Please draw the plate that holds the lower ends of two roller bolts on a swinging arm. Datum is the column's axis, with x along the arm. The column is 160 mm across and stands still while the plate swings round it, so leave at least 4 mm between them.

The bolts are M12, upright, at x = 92.6 mm and 51.7 mm to either side. Each pushes the plate away from the column with up to 17 kN. The rollers' inner rings stand on the plate's upper face. Behind them the plate closes the foot of a 60 mm square tube, centred at x = 150 mm, which has no other opening and will be painted. An identical pair of bolt positions exists in another plate above, and the bolts must stand square through both. One per machine, 300 a year.

Two ears and a tail make the shape: the ears hold the bolts, and the tail lies under the tube. I cut it by laser from 8 mm S355 and weld it on. A bolt then bears with 17,000 / (12 × 8) = 177 MPa.

The front is cut to an 86 mm radius, 6 mm clear of the column. Each ear runs 17 mm past its bolt to the front and side, with rounded corners. Toward the tube, where the bolt pushes, there is more steel. The tail stands out 8 mm beside the tube and 6 mm behind it, as a ledge for the weld.

The 12.2 mm bolt holes are drilled through both plates together after welding, so that the bolts stand square. An 8 mm hole under the tube's centre vents it.

The part in OpenSCAD (millimetres):

```openscad
// Lower roller plate.

$fn = 96;

POST_W = 60;
POST_H = 60;
LUG_T = 8;
COLUMN_D = 160;
POST_X = 150;
ROLLER_D = 52;
ROLLER_SPREAD = 30;
ROLLER_HOLE = 12.2;
ROLLER_EAR = 17;
ECCENTRIC = 1.5;
ROLLER_R = (COLUMN_D + ROLLER_D) / 2;
SIDES = [-1, 1];
eps = 0.01;

function step(point, length, heading) = point + length * [cos(heading), sin(heading)];

ROLLERS = [for (side = SIDES) step([0, 0], ROLLER_R, side * ROLLER_SPREAD)];
SLEEVE_TURNS = [for (side = SIDES) side * (ROLLER_SPREAD - 90)];  // each roller sits on an eccentric sleeve round its bolt, here in the middle of its setting
ROLLER_BOLTS = [for (i = [0, 1]) step(ROLLERS[i], ECCENTRIC, SLEEVE_TURNS[i])];

// Two ears for the rollers, running back to the post.
module roller_plate(reach) {
    x = ROLLER_BOLTS[1][0];
    y = ROLLER_BOLTS[1][1];
    half = POST_W / 2 + 8;
    corner_r = ROLLER_EAR - 1;

    difference() {
        union() {
            hull() {
                for (side = SIDES)
                    translate([x - ROLLER_EAR + corner_r, side * (y + ROLLER_EAR - corner_r)])
                        circle(corner_r);
                polygon([
                    [x + ROLLER_EAR, -y - ROLLER_EAR],
                    [POST_X, -half],
                    [POST_X, half],
                    [x + ROLLER_EAR, y + ROLLER_EAR]
                ]);
            }
            translate([x, -half])
                square([reach - x, 2 * half]);
        }
        circle(COLUMN_D / 2 + 6, $fn = 360);
        for (bolt = ROLLER_BOLTS)
            translate(bolt)
                circle(ROLLER_HOLE / 2);
    }
}

difference() {
    linear_extrude(LUG_T)
        roller_plate(POST_X + POST_H / 2 + 6);
    translate([POST_X, 0, -eps])
        cylinder(r = LUG_T / 2, h = LUG_T + 2 * eps);  // vents the post
}
```
